- Carries a damp cloth under the rear of a round cleaning robot; the owner pulls it off by hand to wash the cloth.
- Datum: floor z=0, body axis x=y=0, rear +y; mm.
- Robot's underside: z 10, flat to radius 126. Wheel openings end at y 45; stay behind them.
- Slots in the underside at x ±73.6, y 74, 2.6 wide; 8.6 long on the left (+x), 12.6 on the right. Outside each slot stands a fixed catch: inner face x ±74.9, top z 16. Room above to z 21.
- Cloth: 3 thick, held under the plate by hook tape, so that it peels off for washing; to be squeezed by about a tenth on the floor.
- Load: about 3 N of weight through the cloth, and 1.5 N of drag.
- It drives forward, −y, over edges 5 high.
- Water and mild cleaner.
- 100,000 a year.

A 3 mm cloth squeezed by a tenth puts the plate's underside at z 2.7. That is lower than a 5 mm edge, so the front is a ramp that rises from z 2.7 at y 54 to 8.8 at y 46 and lifts the robot on.

The plate is a shallow tray, a segment of a 116 mm radius circle, with a floor of about 1.65 mm. Its rim meets the robot's underside at z 10. Four ribs run front to back and keep the cloth's pressure even.

Two snap arms reach up through the slots. Their barbs overlap the catches by about 0.6 mm and are sloped on both sides, so a pull releases them. Over 12 mm of length, an arm 1.25 mm thick with edges of 1.5 is strained by about 0.8 %, and by 1.1 % at those edges, which ABS stands repeatedly. The arms are 8 and 12 mm wide, so the plate goes on one way only.

Injection moulding forms the whole plate in a straight pull. Openings under the barbs let the mould reach them, and the cloth hides these. The arms get thinner toward the top, and if their outer faces did so under the barbs too, the steel there would be caught by 0.12 mm when it draws down. So the strip of the arm's outer face under the barb leans the other way, from x ±74.5 at the tray's floor to ±74.62 at the barb. The strip's sides close in by 3° toward the barb, so that the mould's halves shut there without rubbing.

The part in CadQuery (millimetres):

```python
"""Mop plate."""

import math
import cadquery as cq

FLOOR_Z, WALL = 10, 2  # ground clearance; shell wall
DRAFT = 0.6
SHUT_OFF = 3  # lean of the edges along which the halves of a mould shut on each other
COVE, RIB_COVE = 0.8, 0.5  # inside corners between walls; roots of ribs and bosses
SIDES = (1, -1)  # left, right
MOP_Y = 54
MOP_R = 116
MOP_Z = 2.7
MOP_HOOK = (74, 74)
MOP_CATCH_Z = 16
MOP_RAMP, MOP_RAMP_R, MOP_HOOK_W, MOP_BARB_INSET = 8, 4.5, (8, 12), 1  # the left and the right hook differ, so that the plate goes on one way only


def lean(height, draft=DRAFT):
    """What a drafted face moves over a height."""
    return abs(height) * math.tan(math.radians(draft))


def hook(x, y, z0, z1, barb_z, thick, wide, barb=0.55, ramp=0, inset=0.3):
    """A snap arm from z0 up to z1 whose barb faces away from the centre line. With a ramp it pulls off again."""
    s = math.copysign(1, x)
    arm = cq.Workplane("XY", origin=(x, y, z0)).rect(thick, wide).extrude(z1 - z0, taper=DRAFT)
    face, tip = x + s * (thick / 2 - lean(z1 - z0) - 0.1), x + s * (thick / 2 + barb)
    catch = (
        cq.Workplane("XZ", origin=(0, y, 0))
        .polyline([(face, barb_z), (tip, barb_z + ramp), (tip, barb_z + ramp + 0.5), (face, z1)])
        .close()
        .extrude(wide / 2 - inset, both=True)
    )
    return arm.union(catch)


def mop_outline(grow=0, front=MOP_Y):
    return (
        cq.Sketch()
        .circle(MOP_R + grow)
        .push([(0, front + MOP_R / 2)])
        .rect(3 * MOP_R, MOP_R, mode="i")
        .reset()
        .vertices()
        .fillet(8 + grow)
    )


def mop_tray(inset=0):
    """The plate's outside, or its inside. Its front is a ramp that rides over edges."""
    rise, lift, floor = FLOOR_Z - 1.2 - MOP_Z, MOP_Z + 1.3 * inset, MOP_Z + 1.1 * inset
    foot, front = MOP_Y + (lift - floor) * MOP_RAMP / rise, MOP_Y - 2 * MOP_RAMP
    tray = (
        cq.Workplane("XY")
        .placeSketch(mop_outline(-inset, MOP_Y - MOP_RAMP + 0.6 * inset))
        .extrude(FLOOR_Z - floor, taper=1)
        .faces(">Z")
        .edges()
        .fillet(COVE + 1.5 - inset)
        .mirror("XY")
        .translate((0, 0, FLOOR_Z))
    )
    ramp = (
        cq.Workplane("YZ")
        .polyline([(MOP_R, 0), (MOP_R, floor), (foot, floor), (front, lift + 2 * rise), (front, 0)])
        .close()
        .extrude(MOP_R, both=True)
        .edges(cq.selectors.NearestToPointSelector((0, foot, floor)))
        .fillet(MOP_RAMP_R - inset)
    )
    return tray.cut(ramp)


MOP_FLOOR_Z = MOP_Z + 1.1 * 1.5

top = MOP_FLOOR_Z
plate = mop_tray().cut(mop_tray(1.5))

# a rib, flared at its root
base = cq.Workplane("XY").rect(10, 60).extrude(-WALL)
rib = (
    cq.Workplane("XY")
    .rect(1.45, 52)
    .extrude(FLOOR_Z - 1 - top, taper=DRAFT)
    .union(base)
    .edges(cq.selectors.BoxSelector((-1, -27, -0.1), (1, 27, 0.1)))
    .fillet(RIB_COVE)
    .cut(base)
)
for u in (-48, -16, 16, 48):
    plate = plate.union(rib.translate((u, MOP_Y + 24.5, top)))

for s, wide in zip(SIDES, MOP_HOOK_W):
    u, v = s * MOP_HOOK[0], MOP_HOOK[1]
    # under the barbs
    window = cq.Workplane("XY", origin=(u + s * 1.7, v, MOP_Z)).rect(2.4, wide - 0.6).extrude(top - MOP_Z)
    # the steel under the barb draws down through the window, so the arm's face leans outward there
    rise = MOP_CATCH_Z - 0.25 - top
    steel = (
        cq.Workplane("XY", origin=(u + s * 1.7, v, top))
        .rect(2.4, wide - 0.6)
        .workplane(offset=rise)
        .center(s * lean(rise), 0)
        .rect(2.4, wide - 0.6 - 2 * lean(rise, SHUT_OFF))
        .loft(ruled=True)
    )
    plate = (
        plate.cut(window)
        .union(hook(u, v, top, MOP_CATCH_Z + 3, MOP_CATCH_Z - 0.25, 1.5, wide, 0.8, 1, MOP_BARB_INSET))
        .cut(steel)
    )

result = plate
```
